A drone's electronics are fitted and wired on the bench, then lowered into their bay as one. This part carries them. 40 a year.

Datum: bay centre, x across, y toward the tail, mm.
- Supports: six M3 posts at (±136, ±74) and (±36, 0).
- Room: corner blocks begin at x = ±144.5, y = ±84.5.
- Units take M3 screws from below:
  - computer (-126, -26), (-50, -26)
  - radio (-116, 46), (-64, 46)
  - modem (63, 46), (121, 46)
  - satellite receiver (±24, 65)
  - stop receiver (69, 9), (107, 9)
  - three converters at x = 58, 88, 118, each at y = -51 and -13
  - flight controller's mounts (±16, ±26)
- Units weigh 0.47 kg together, the computer 0.17 kg of it; flight load 2.7 g, hard landing about 10 g.
- It must not short a unit or lead that touches it. Every gram counts.

At 2.7 g the units press with 0.47 × 2.7 × 9.81 = 12 N, spread over six posts; in a hard landing, at 10 g, with 46 N. The weakest strip runs between the computer's opening and the sheet's end, 19.6 mm wide at the screw hole. Half the computer's load, 8.3 N, bends it over the 148 mm between posts with at most 8.3 × 48 × 100 / 148 = 270 N mm. At 1.5 mm thick that is 37 MPa, and phenolic laminate bears about 100 MPa. A flat sheet is enough, and it should insulate. Phenolic laminate, 1.5 mm thick, does both and is routed and drilled from flat stock, with no bends. A laser would char the edges, and char conducts.

The sheet is 284 × 160 mm with 6 mm corners. It covers all the posts and passes between the corner blocks with 2.5 mm to spare at each end.

All 26 screw holes are 3.4 mm, six for the posts and twenty for the units, so one drawing fixes the whole layout.

The material between the screws does little, so it is cut out: a 62 mm square under the computer and seven slots of 40 × 22 mm. That removes about a fifth of the sheet. The openings stay clear of every screw hole, and the two middle posts still have a full strip of sheet round them.

The part in CadQuery (millimetres):

```python
"""Avionics deck."""

import cadquery as cq

CLEAR = {2.2: 2.5, 2.5: 2.9, 3: 3.4, 4: 4.5, 5: 5.5}
SIDES = (1, -1)
DECK, DECK_T, DECK_WINDOW, DECK_SLOT = (284, 160), 1.5, (62, 62, 8), (40, 22)
DECK_SLOTS, DECK_LONG_SLOTS = [(0, -56), (0, 65)], [(0, 0), (-40, 42), (40, 42)]
DECK_POSTS = [(x, y) for x in (-136, 136) for y in (-74, 74)] + [(-36, 0), (36, 0)]
ISOLATOR_GRID = (32, 52)
COMPUTER, RADIO, MODEM, RECEIVER, CONVERTER = (88, 78, 28), (64, 40, 16), (70, 40, 16), (60, 28, 14), (24, 50, 14)
COMPUTER_AT, RADIO_AT, MODEM_AT, RECEIVER_AT, CONVERTER_ATS = (-88, -26), (-90, 46), (92, 46), (0, 65), [(x, -32) for x in (58, 88, 118)]
REMOTE_STOP = (50, 22, 14)
REMOTE_STOP_AT = (88, 9)
UNIT_INSET = 6


def grid_points(width, length):
    return [(x * width / 2, y * length / 2) for y in SIDES for x in SIDES]


def unit_screws(size):
    """The two M3 holes under a boxed unit, on its longer axis."""
    reach = max(size[:2]) / 2 - UNIT_INSET
    return [(s * reach, 0) if size[0] > size[1] else (0, s * reach) for s in SIDES]


def rounded_plate(width, length, radius):
    return (
        cq.Workplane("XY")
        .box(width, length, DECK_T, centered=(True, True, False))
        .edges("|Z")
        .fillet(radius)
    )


UNITS = [(COMPUTER, COMPUTER_AT), (RADIO, RADIO_AT), (MODEM, MODEM_AT), (RECEIVER, RECEIVER_AT), (REMOTE_STOP, REMOTE_STOP_AT)] + [(CONVERTER, at) for at in CONVERTER_ATS]
UNIT_SCREWS = [(at[0] + x, at[1] + y) for size, at in UNITS for x, y in unit_screws(size)] + grid_points(*ISOLATOR_GRID)

deck = (
    rounded_plate(*DECK, 6)
    .cut(rounded_plate(*DECK_WINDOW).translate((*COMPUTER_AT, 0)))
    .faces(">Z")
    .workplane(origin=(0, 0, 0))
    .pushPoints(DECK_POSTS + UNIT_SCREWS)
    .hole(CLEAR[3])
    .pushPoints([RADIO_AT, MODEM_AT, *DECK_SLOTS])
    .slot2D(*DECK_SLOT)
    .cutThruAll()
    .pushPoints(DECK_LONG_SLOTS)
    .slot2D(*DECK_SLOT, angle=90)
    .cutThruAll()
)

result = deck
```
